A small robot mop has one round start button in its top panel. We need the trim round it, which guides the button, keeps it from falling out and looks like bright metal.

Heights are from the underside of the panel, up positive.
- Panel: 2 mm thick, with a round seat 31.1 mm across that narrows slightly downward to a floor at -6.
- Button: 25 mm across, top edge at +2.8. Four lugs, 4 mm wide, reach a radius of 13.8 mm; their tops are at -2.8 when the button rests on its switch.
- The button moves down 0.3 mm when pressed. The trim must never hold it down, even with moulding tolerances.
- Drips may run past the button; a gutter below catches them.
- In a dropped parcel the 2 g button is thrown against the trim.
- 100,000 a year.

The ring has to guide, retain and decorate, so I make it one ABS moulding and metallise it.

The bore is 25.6 mm at its narrowest, 0.3 mm clear of the button all round. Below it the inside steps out to 28.4 mm, which leaves room for the lugs. The step is the stop. It lies at -2.3, 0.5 mm above the resting lugs, so the ring can't press the switch.

The skirt, a little over 1 mm thick, runs down to the seat's floor at -6. That sets the ring's height without a flange and gives a long face for glue. Its outside is 31 mm, a close fit in the seat.

Above the panel the ring forms a rounded bead, 1.2 mm proud and 0.4 mm higher than the button's edge. The widest line, where the mould parts, is at +1, inside the panel's thickness, so it is hidden.

The part in CadQuery (millimetres):

```python
"""Button ring. The bright bead that guides the button and keeps it in. Its skirt stands in the gutter. z = 0 is the deck's underside."""

import math
import cadquery as cq

WALL = 2
DRAFT = 1
TOP = 63
BUTTON_D = 25
RING_D = 31
RING_H = 1.2
BUTTON_GAP = 0.3  # to the ring
BUTTON_PLAY = 0.5  # under the ring, so that the switch is never held down
LUG = (2.2, 4, 1.2)  # four keep the button in: length, width, thickness
BUTTON_FOOT = -4  # of its skirt, from the underside of the deck
GUTTER_Z = 55  # catches what runs down beside the button


def lean(height, angle=DRAFT):
    """What a drafted wall leans over that height."""
    return abs(height) * math.tan(math.radians(angle))


def section(corners):
    """A sketch for the XZ plane from (x, z) or (x, z, radius) corners."""
    points = [c[:2] for c in corners]
    face = cq.Sketch().polygon(points + points[:1])
    for c in corners:
        if len(c) > 2:
            corner = cq.selectors.NearestToPointSelector((c[0], c[1], 0))
            face = face.reset().vertices(corner).fillet(c[2])
    return face.reset()


inner, outer, foot = BUTTON_D / 2 + BUTTON_GAP, RING_D / 2, GUTTER_Z - TOP + WALL
crest, skirt, shoulder = WALL + RING_H, outer - 1.3, BUTTON_FOOT + LUG[2] + BUTTON_PLAY
profile = section([(inner, shoulder), (inner + lean(crest - shoulder), crest, 1.2), (outer - lean(crest - WALL / 2), crest, 1.2), (outer, WALL / 2),
                   (outer - lean(WALL / 2 - foot, 0.6), foot, 0.3), (skirt + lean(shoulder - foot), foot), (skirt, shoulder, 0.3)])
ring = cq.Workplane("XZ").placeSketch(profile).revolve(360, (0, 0, 0), (0, 1, 0))

result = ring
```
